Control wiring has to pass the wall of a crewed sphere that dives to 6000 m. Design the removable plug that carries the connectors.

Datum: the flat face of the seat in the hull, depth measured inward.

- Seat: a cone of radius 82 at the face and 75 at 70 deep. At its mouth a chamfer, from radius 81.6 at 4 deep to 86.2 at the face, holds an O-ring of 3 mm cord.
- The flat face is clear to radius 140, with six M10 threads, 18 deep, on radius 112.
- Four connectors: M24 thread 20 long, 38 mm collar sealing on a flat face, 15 mm tail reaching 110 inward from that face.
- Sea pressure 61 MPa outside, 1 bar inside.
- Sea water on the outer face.
- Four a year.

Inside the O-ring the sea pushes with 61 × π × 83² = 1.3 MN. The cone centres the plug, but I let the flange carry all of that if it must. It is 260 mm across and 15 mm thick. Spread over the whole seat outside the chamfer that would be 1.3 MN / 29 750 mm² = 44 MPa, but the flange is too thin to reach so far: its root would bend at about 1900 MPa. It bears close to the chamfer instead. Over the first 8.8 mm the seat sees 1.3 MN / 5010 mm² = 260 MPa, and the root bends at about 600 MPa and shears at about 170 MPa. Together that is √(600² + 3 × 170²) = 670 MPa, so the steel is hardened to yield at 800 MPa or more.

The piece is round and only four are made a year, so it is turned from 34CrNiMo6, drilled and tapped soft, then hardened. The cone, the flange's underside and the connectors' face are ground afterwards, because those three seal or bear. Paint protects the rest, and the outer face too, right up to the four 38 mm collars. Grease protects the flange's underside, which the sea reaches as far as the O-ring.

The connectors stand on radius 36, 51 mm apart, which leaves 13 mm between collars and 27 mm of steel between threads. Each thread is 24 deep and runs into a 16 mm bore for the tail. Six 11 mm holes take the M10 screws, which only hold the plug while there is no pressure.

CAD program (CadQuery, mm):

```python
"""Penetrator."""

import math
import cadquery as cq

PITCH = {3: 0.5, 6: 1, 8: 1.25, 10: 1.5, 12: 1.75, 16: 2, 20: 2.5, 24: 3}  # ISO 261 coarse threads
CLEAR = {3: 3.4, 6: 6.6, 8: 9, 10: 11, 12: 13.5, 16: 17.5, 20: 22}  # ISO 273 clearance holes


def polar(r, angle):
    return r * math.cos(math.radians(angle)), r * math.sin(math.radians(angle))


def circle_of(r, count, start=0):
    return [polar(r, start + 360 * k / count) for k in range(count)]


PLUG = ((75, -70), (82, 0))
PENETRATOR_SCREWS, CONNECTORS = circle_of(112, 6), circle_of(36, 4, 45)


def spun(profile):
    return cq.Workplane("XZ").polyline(profile).close().revolve(360, (0, 0), (0, 1))


def tapped(d, depth):
    """A blind thread, and the core hole that runs on under it."""
    core, end = (d - PITCH[d]) / 2, depth + 2 * PITCH[d]
    return spun([(0, 1), (d / 2, 1), (d / 2, -depth), (core, -depth), (core, -end), (0, -end - 0.6 * core)])


plug = spun([(0, -70), *PLUG, (130, 0), (130, 14), (129, 15), (0, 15)])

# Holes under screw heads.
plug = plug.copyWorkplane(cq.Workplane("XY", origin=(0, 0, 15))).pushPoints(PENETRATOR_SCREWS).hole(CLEAR[10])

thread = tapped(24, 24)
for x, y in CONNECTORS:
    plug = plug.cut(thread.translate((x, y, 15)))
plug = plug.copyWorkplane(cq.Workplane("XY", origin=(0, 0, 15))).pushPoints(CONNECTORS).hole(16, 100)

result = plug
```
